We need the crosspiece for a welded aluminium deck stand that carries a 293 kg underwater vehicle. Take the crosspiece's middle as datum.

- Two parallel lower rails, 50 mm square, have their inner faces 250 mm to each side. The crosspiece is welded between them, flush above and below.
- Two sloping supports, 50 mm wide, are welded to its top. Their centre lines meet it 49.5 mm each side of the middle.
- Castor plates, 120 mm across the stand, are welded underneath, centred 240 mm each side.

If the crane sets the vehicle down badly, it and its trapped water, 3.2 kN in all, can land on one crosspiece, half on each support. The stand lives on a wet, salty deck. We build 48 crosspieces a year.

The rails leave 500 mm between them, so this is a 500 mm length with both ends sawn square. Flush faces above and below call for a 50 mm section. That also gives the 50 mm supports their full width to weld to.

I use 6061-T6 square tube with a 3 mm wall, which welds to the aluminium rails and needs no coating. Each support brings 1.6 kN, 200 mm from the rail, so the bending moment is 320 N m. The section modulus is 8,340 mm³ and the stress 38 MPa. That leaves room for the strength that 6061 loses beside a weld.

There are no holes or other cuts. Everything that meets the tube is welded to its outside, so the saw is the only machine it sees.

The model, in build123d:

```python
"""Cradle cross tube. The origin is at the centre of one end; the brief's datum, the tube's middle, is at x = 250."""

import math
from functools import cache
from build123d import *

SQUARE, SQUARE_WALL = 50, 3
CRADLE_Y = 275


def square_tube(length, start=0, end=0):
    """Along X, measured on its middle line; the ends are mitred about Z."""
    with BuildPart() as tube:
        with BuildSketch(Plane.YZ.offset(-SQUARE)):
            Rectangle(SQUARE, SQUARE)
            Rectangle(SQUARE - 2 * SQUARE_WALL, SQUARE - 2 * SQUARE_WALL, mode=Mode.SUBTRACT)
        extrude(amount=length + 2 * SQUARE)
        split(bisect_by=Plane((0, 0, 0), z_dir=(1, -math.tan(math.radians(start)), 0)))
        split(bisect_by=Plane((length, 0, 0), z_dir=(-1, math.tan(math.radians(end)), 0)))
    return tube.part


CROSS_L = 2 * CRADLE_Y - SQUARE


@cache
def make_cradle_cross_tube():
    return square_tube(CROSS_L)


result = make_cradle_cross_tube()
```
